- Carries the winding of a 2.2 kW, two-pole, 400 Hz spindle motor and guides its flux, about 0.52 T at the peak in the air gap.
- Winding: three phases in 12 slots. Each slot takes 24 conductors of three Ø0.75 mm wires in a 0.25 mm liner, inserted through the slot's mouth.
- Housing: aluminium, bore Ø65 H6 (+0.019/0). The core enters from the rear and stops on a Ø63 land, the datum.
- At full load the bore outgrows the part by an estimated 0.025 mm in a 20 °C room and 0.040 mm at 40 °C. Round the core, the housing's wall is 2 mm at its thinnest, so nothing may stretch the bore by more than 0.06 mm.
- Rotor: Ø32.4 × 90 mm, running back from the datum. Its Ø32 bearings pass through the core.
- A Ø3.5 dog point enters square to the mounting foot, 31 mm behind the datum and 15 mm beside the axis. Its tip stops 27.4 mm below the axis.
- Torque peaks: 1.2 N·m.
- 5,000 a year.

At 400 Hz solid iron would heat up with eddy currents, so the core is a 90 mm stack of stamped 0.35 mm electrical sheet, matching the rotor's length. Its outside and bore are ground.

- **Bore:** Ø33 leaves a 0.3 mm air gap and lets the Ø32 bearings through.
- **Teeth:** parallel, 3 mm wide. The slot pitch at the bore is 8.64 mm, so they carry 0.52 × 8.64 / 3 = 1.5 T.
- **Yoke:** about 5.6 mm, carrying 0.52 × 16.5 / 5.6 = 1.5 T, so neither path chokes the other.
- **Slots:** about 77 mm² each. The copper takes 24 × 3 × 0.44 = 32 mm², or 41%, which leaves room for liner and enamel. The 2.4 mm mouth admits the wires.
- **Fit:** Ø65.05 +0.008/0 is 0.031 to 0.058 mm tight. That outlasts the 0.025 mm loss, but not always the 0.040 mm.
- **Dog hole:** Ø3.6, drilled once the core is in the housing. If the fit goes, the screw holds 1.2 N·m / 28 mm = 43 N.
- **Front edge:** a 0.4 mm chamfer leads the core into the bore.

The part in build123d (millimetres):

```python
"""Stator core. Its rear end lies at z = 0 and its front end, which stops on the datum, at z = 90; the mounting foot is toward -y."""

from math import cos, radians, tan
from build123d import *

SET_X = 15
SET_Z = 102
BORE = 65
COWL_L = 29
STACK_L = 90
STATOR_D = BORE + 0.05
STATOR_BORE = 33
STATOR_CHAMFER, DOG_HOLE, DOG_Y = 0.4, 3.6, -27.4
SLOTS, TOOTH, SLOT_TOP, SLOT_FLOOR, SLOT_R, SLOT_MOUTH = 12, 3, 17.4, 26.8, 2.5, 2.4
Z_STACK = 72
Z_SET = COWL_L + SET_Z
UP = (Align.CENTER, Align.CENTER, Align.MIN)


def slot_half(x, inset=0):
    """Half the width of the stator slot that lies along +x, between parallel teeth."""
    return x * tan(radians(180 / SLOTS)) - (TOOTH / 2 + inset) / cos(radians(180 / SLOTS))


def slot(top, inset=0):
    floor = SLOT_FLOOR - inset
    with BuildSketch() as room:
        Polygon((top, -slot_half(top, inset)), (floor, -slot_half(floor, inset)), (floor, slot_half(floor, inset)), (top, slot_half(top, inset)), align=None)
        fillet(room.vertices().group_by(Axis.X)[-1], SLOT_R - inset)
    return room.sketch


stock = 0

with BuildPart() as core:
    with BuildSketch():
        Circle(STATOR_D / 2 + stock)
        Circle(STATOR_BORE / 2 - stock, mode=Mode.SUBTRACT)
        with PolarLocations(0, SLOTS):
            add(slot(SLOT_TOP), mode=Mode.SUBTRACT)
        with PolarLocations(STATOR_BORE / 2, SLOTS):
            Rectangle(4, SLOT_MOUTH, mode=Mode.SUBTRACT)
    extrude(amount=STACK_L)
    if not stock:
        chamfer(core.faces().sort_by(Axis.Z)[-1].outer_wire().edges(), STATOR_CHAMFER)
        with Locations(Pos(SET_X, DOG_Y, Z_SET - Z_STACK) * Rot(X=90)):
            Cylinder(DOG_HOLE / 2, 5, align=UP, mode=Mode.SUBTRACT)

result = core.part
```
